Each of a quadcopter's four arms holds a motor that can pull 14 N upward, outdoors from -10 to 50 °C; 2,000 are needed a year. From the motor's axis, x toward the body, the 23 mm motor base sits on top with 5 mm deep M3 threads at (±8, 0) for screws and (0, ±9.5) for standoffs that carry a lamp below, both with 6 mm shanks and heads under 6 mm across, and its shaft clip needs a 7 mm hole; its leads go down through the arm behind the base with a 12 x 5 mm plug, its corners rounded by 2.3 mm at one end and 0.6 mm at the other. Two flat plates, whose spacing follows the arm, clamp the root with 3.97 mm shoulder screws at x = 122 and 142 and an M2 screw at 132, a wire cover hangs below on M2 screws at x = 36 and 92, and neighbouring propellers pass only 6 mm apart.

The arm has to be stiff and hold its angle. I mill it from 7075-T6 bar to a width of 20 mm and a thickness of 4 mm. At the outer root hole, 14 N x 122 mm on 42.6 mm³ gives 40 MPa, and the tip rises about 1.1 mm.

Play at the root grows more than six times on its way to the motor. The outer hole is therefore 4.02 mm, and the inner one is a slot of that width with 0.4 mm to spare each way along the arm. The slot fixes the angle without fighting the screws' spacing. Both have a 0.4 mm lead-in.

The pad is 27 mm across, for the 23 mm base. Seats 1 mm deep underneath leave 3 mm of metal, so a 6 mm screw enters the motor by 3 mm and stays clear of the winding. A 13 x 6.4 mm slot behind the base passes the plug. The cover's M2 holes are blind, which keeps the top closed, and the top edge is rounded by 1.5 mm.

The part in CadQuery (millimetres):

```python
"""Arm."""

import cadquery as cq

ARM_W = 20
ARM_T = 4
PAD_R = 13.5
PAD_BLEND = 10
ARM_EDGE = 1.5
ARM_LENGTH, ARM_END_R, ARM_BOLTS, TACK_X = 147, 3, (122, 142), 132
FITTED_HOLE = 4.02
FITTED_SLOT = 0.8
FITTED_LEAD = 0.4
MOTOR_BOLTS, POD_BOLTS, SEAT_D, SEAT_DEPTH = [(8, 0), (-8, 0)], [(0, 9.5), (0, -9.5)], 6, 1  # 16 x 19 M3 motor face; the seats let 3 mm of screw into it
SHAFT_RELIEF = 7
WIRE_SLOT = (13, 6.4)
WIRE_AT = (15, 1.7)
COVER_SCREWS = [(36, 0), (92, 0)]
M2_D = 2
M2_DEPTH = 2.8
M3_CLEAR = 3.4
SEAT_Z = SEAT_DEPTH - ARM_T


def posts(places, diameter, start, end):
    """Round posts along z, of that diameter."""
    return (
        cq.Workplane("XY", origin=(0, 0, start))
        .pushPoints(places)
        .circle(diameter / 2)
        .extrude(end - start)
    )


def arm_blank():
    base = cq.Workplane("XY", origin=(0, 0, -ARM_T))
    return (
        base.circle(PAD_R)
        .extrude(ARM_T)
        .union(base.box(ARM_LENGTH, ARM_W, ARM_T, centered=(False, True, False), combine=False))
        .edges("|Z and >X")
        .fillet(ARM_END_R)
        .edges("|Z")
        .filter(lambda e: 0 < e.Center().x < PAD_R)
        .fillet(PAD_BLEND)
    )


def wire_slot():
    return cq.Workplane("XY").center(*WIRE_AT).slot2D(*WIRE_SLOT, 90).extrude(-ARM_T)


fitted_slot = (
    cq.Workplane("XY")
    .center(ARM_BOLTS[1], 0)
    .slot2D(FITTED_SLOT + FITTED_HOLE, FITTED_HOLE)
    .extrude(-ARM_T)
)
fitted_rims = cq.selectors.BoxSelector(
    (ARM_BOLTS[0] - 4, -4, -0.1), (ARM_BOLTS[1] + 4, 4, 0.1), boundingbox=True
)

result = (
    arm_blank()
    .faces(">Z")
    .edges()
    .fillet(ARM_EDGE)
    .cut(posts([(ARM_BOLTS[0], 0)], FITTED_HOLE, -ARM_T, 0))
    .cut(fitted_slot)
    .faces(">Z")
    .edges(fitted_rims)
    .chamfer(FITTED_LEAD)
    .cut(posts(MOTOR_BOLTS + POD_BOLTS, M3_CLEAR, -ARM_T, 0))
    .cut(posts([(TACK_X, 0)], M2_D, -ARM_T, 0))
    .cut(posts([(0, 0)], SHAFT_RELIEF, -ARM_T, 0))
    .cut(posts(MOTOR_BOLTS + POD_BOLTS, SEAT_D, -ARM_T, SEAT_Z))
    .cut(wire_slot())
    .cut(posts(COVER_SCREWS, M2_D, -ARM_T, M2_DEPTH - ARM_T))
    .cut(posts(COVER_SCREWS, M2_D - 0.4, -ARM_T, M2_DEPTH + 0.6 - ARM_T))
)
```
